A 24-port patch panel, 50,000 a year, needs a low-cost frame for 1U of a 19-inch rack (482.6 x 43.65 face, M6 on 465.1 x 31.75, 450 clear behind). From the middle of the face's lower front edge (y rearward), three jack noses of 127.9 x 13.5 enter the face from behind at x 0 and ±144, z 12.7 to 26.2; each bank's board stands on four 4.2 mm clinch posts from x −44.05 and four from x −51.9 of its middle, pitch 31.4, at y 36.5 and 60, with two posts at x ±213 and an M4 earth stud at x −202.5, all y 88.5. A 0.8 mm lid, 441.6 wide inside, slides on from the rear to lie flush with the face's top from y 8, 24 cables are tied behind y 64, and 120 N wiring blows come on a bench.

Face, flange and tray can be one sheet, which saves joints in the earth path and pays for a progressive die at 50,000 a year. I take 1.5 mm galvanised steel, powder coated, with the earth contacts masked.

The windows are 129.6 x 14.3 mm, which clears the noses all round and leaves 14.4 mm of steel between banks. The top folds back into a flange 447 mm wide, set 0.8 mm low so that the lid ends flush. Its rear edge slopes down at 15 degrees to lead the lid on.

The tray is 441 mm wide, 0.3 mm inside the lid on each side, and flat, since the blows come with a bench beneath it. Its rear edge is cut into 24 T-shaped fingers at 15.8 mm pitch: a 4 mm neck for the tie and an 8 mm head that stops it slipping off. The row ends before the corners, where stud and lid posts stand.

The part in FreeCAD (millimetres):

```python
"""Chassis."""

import math

import FreeCAD as App
import Part
from FreeCAD import Vector

FACE_W, FACE_H, FACE_R = 482.6, 43.65, 2.5
SHEET, SHEET_R = 1.5, 1.5  # the ears are sheared free of the bends, without a gap
RACK_X, RACK_Z, SLOT_L, SLOT_W = 465.1, 31.75, 11.8, 6.6
BANK_PITCH = 144
WINDOW_W, WINDOW_H, WINDOW_Z, WINDOW_R = 129.6, 14.3, 19.6, 0.8
FLANGE_W, FLANGE_FLAT = 447, 6.3
RAMP_ANGLE, RAMP_L = 15, 3.2  # the flange's bare rear edge slopes down and leads the cover on
TRAY_W, TRAY_D = 441, 98
NOTCH_Y, NOTCH_L, NOTCH_D = 19, 27, 2
TIES, TIE_PITCH, TIE_L, TIE_NECK, TIE_HEAD, TIE_HEAD_L, TIE_R = 24, 15.8, 12.5, 4, 8, 5, 0.8
CORNER_X, CORNER_Y, STUD_X = 213, 88.5, -202.5
STANDOFF_D = 4.2
M4 = 4
COVER_T = 0.8
FOOT_X = 208.5
BOARD_Y1 = 65
BLOCK_X, BLOCK_PITCH, BLOCK_Y = 58, 15.7, 36.5
CLAMP_Y = 60
BANK_XS = [-BANK_PITCH, 0, BANK_PITCH]
BLOCK_XS = [BLOCK_X - (7 - i) * BLOCK_PITCH for i in range(8)]
CLAMP_SPOTS = [(x, CLAMP_Y) for x in BLOCK_XS[::2]]
REST_SPOTS = [(x + BLOCK_PITCH / 2, BLOCK_Y) for x in BLOCK_XS[::2]]  # standoffs that take the blow of the tool
STANDOFF_SPOTS = [(bank + x, y) for bank in BANK_XS for x, y in REST_SPOTS + CLAMP_SPOTS]
CORNER_SPOTS = [(-CORNER_X, CORNER_Y), (CORNER_X, CORNER_Y)]
FLANGE_Z = FACE_H - COVER_T
SHEET_BEND = SHEET + SHEET_R
TIE_XS = [(i - TIES / 2) * TIE_PITCH for i in range(TIES + 1)]


def edges_along(shape, axis):
    """The straight edges of a shape that run along an axis."""
    return [
        e for e in shape.Edges
        if isinstance(e.Curve, Part.Line) and abs(e.Curve.Direction.dot(axis)) > 0.999
    ]


def bend_point(y, z, radius, angle):
    """The point on a bend about (y, z), at an angle from the vertical."""
    a = math.radians(angle)
    return Vector(0, y + radius * math.sin(a), z + radius * math.cos(a))


def extrude_profile(curves, width):
    """A profile in the YZ plane, extruded to a width centred on it."""
    face = Part.Face(Part.Wire([c.toShape() for c in curves]))
    face.translate(Vector(-width / 2, 0, 0))
    return face.extrude(Vector(width, 0, 0))


def make_slot(x, z):
    """The cutter of one rack slot."""
    r = SLOT_W / 2
    s = SLOT_L / 2 - r
    a, b = Vector(x - s, 0, z - r), Vector(x + s, 0, z - r)
    c, d = Vector(x + s, 0, z + r), Vector(x - s, 0, z + r)
    curves = [
        Part.LineSegment(a, b),
        Part.Arc(b, Vector(x + s + r, 0, z), c),
        Part.LineSegment(c, d),
        Part.Arc(d, Vector(x - s - r, 0, z), a),
    ]
    return Part.Face(Part.Wire([k.toShape() for k in curves])).extrude(Vector(0, SHEET, 0))


def make_face():
    """The face between its two bends, with the ears."""
    y_axis = Vector(0, 1, 0)
    face = Part.makeBox(FACE_W, SHEET, FACE_H, Vector(-FACE_W / 2, 0, 0))
    face = face.makeFillet(FACE_R, edges_along(face, y_axis))
    cutters = [
        make_slot(x, FACE_H / 2 + z)
        for x in (-RACK_X / 2, RACK_X / 2)
        for z in (-RACK_Z / 2, RACK_Z / 2)
    ]
    cutters.append(Part.makeBox(TRAY_W, SHEET, SHEET_BEND, Vector(-TRAY_W / 2, 0, 0)))
    cutters.append(
        Part.makeBox(FLANGE_W, SHEET, SHEET_BEND + COVER_T, Vector(-FLANGE_W / 2, 0, FLANGE_Z - SHEET_BEND))
    )
    for x in BANK_XS:
        window = Part.makeBox(WINDOW_W, SHEET, WINDOW_H, Vector(x - WINDOW_W / 2, 0, WINDOW_Z - WINDOW_H / 2))
        cutters.append(window.makeFillet(WINDOW_R, edges_along(window, y_axis)))
    return face.cut(cutters)


def make_flange():
    """The upper bend, the flange and its ramp."""
    bend_z = FLANGE_Z - SHEET_BEND
    ramp_y = SHEET_BEND + FLANGE_FLAT
    sin, cos = math.sin(math.radians(RAMP_ANGLE)), math.cos(math.radians(RAMP_ANGLE))
    ramp = Vector(0, RAMP_L * cos, -RAMP_L * sin)
    outer = [bend_point(SHEET_BEND, bend_z, SHEET_BEND, a) for a in (-90, -45, 0)]
    inner = [bend_point(SHEET_BEND, bend_z, SHEET_R, a) for a in (0, -45, -90)]
    ramp_outer = [bend_point(ramp_y, bend_z, SHEET_BEND, a) for a in (0, RAMP_ANGLE / 2, RAMP_ANGLE)]
    ramp_inner = [bend_point(ramp_y, bend_z, SHEET_R, a) for a in (RAMP_ANGLE, RAMP_ANGLE / 2, 0)]
    return extrude_profile(
        [
            Part.Arc(*outer),
            Part.LineSegment(outer[-1], ramp_outer[0]),
            Part.Arc(*ramp_outer),
            Part.LineSegment(ramp_outer[-1], ramp_outer[-1] + ramp),
            Part.LineSegment(ramp_outer[-1] + ramp, ramp_inner[0] + ramp),
            Part.LineSegment(ramp_inner[0] + ramp, ramp_inner[0]),
            Part.Arc(*ramp_inner),
            Part.LineSegment(ramp_inner[-1], inner[0]),
            Part.Arc(*inner),
            Part.LineSegment(inner[-1], outer[0]),
        ],
        FLANGE_W,
    )


def make_tray_bend():
    """The lower bend, from the face to the tray."""
    outer = [bend_point(SHEET_BEND, SHEET_BEND, SHEET_BEND, a) for a in (-90, -135, -180)]
    inner = [bend_point(SHEET_BEND, SHEET_BEND, SHEET_R, a) for a in (-180, -135, -90)]
    return extrude_profile(
        [
            Part.Arc(*outer),
            Part.LineSegment(outer[-1], inner[0]),
            Part.Arc(*inner),
            Part.LineSegment(inner[-1], outer[0]),
        ],
        TRAY_W,
    )


def make_tray():
    """The flat of the tray, with its T-shaped fingers for cable ties."""
    z_axis = Vector(0, 0, 1)
    tray = Part.makeBox(TRAY_W, TRAY_D - SHEET_BEND, SHEET, Vector(-TRAY_W / 2, SHEET_BEND, 0))
    tray = tray.makeFillet(FACE_R, [e for e in edges_along(tray, z_axis) if e.CenterOfMass.y > BOARD_Y1])

    notches = [
        Part.makeBox(2 * NOTCH_D, NOTCH_L, SHEET, Vector(x - NOTCH_D, NOTCH_Y, 0))
        for x in (-TRAY_W / 2, TRAY_W / 2)
    ]
    neck_gap, head_gap = TIE_PITCH - TIE_NECK, TIE_PITCH - TIE_HEAD
    neck_gaps = [
        Part.makeBox(neck_gap, TIE_L - TIE_HEAD_L, SHEET, Vector(x - neck_gap / 2, TRAY_D - TIE_L, 0))
        for x in TIE_XS
    ]
    head_gaps = [
        Part.makeBox(head_gap, 2 * TIE_HEAD_L, SHEET, Vector(x - head_gap / 2, TRAY_D - TIE_HEAD_L, 0))
        for x in TIE_XS
    ]
    tray = tray.cut(notches).cut(neck_gaps).cut(head_gaps)
    tie_edges = [
        e for e in edges_along(tray, z_axis)
        if e.CenterOfMass.y > BOARD_Y1 and abs(e.CenterOfMass.x) < FOOT_X
    ]
    tray = tray.makeFillet(TIE_R, tie_edges)

    holes = [Part.makeCylinder(STANDOFF_D / 2, SHEET, Vector(x, y, 0)) for x, y in STANDOFF_SPOTS + CORNER_SPOTS]
    holes.append(Part.makeCylinder(M4 / 2, SHEET, Vector(STUD_X, CORNER_Y, 0)))
    return tray.cut(holes)


result = make_face().multiFuse([make_flange(), make_tray_bend(), make_tray()]).removeSplitter()
Part.show(result)
```
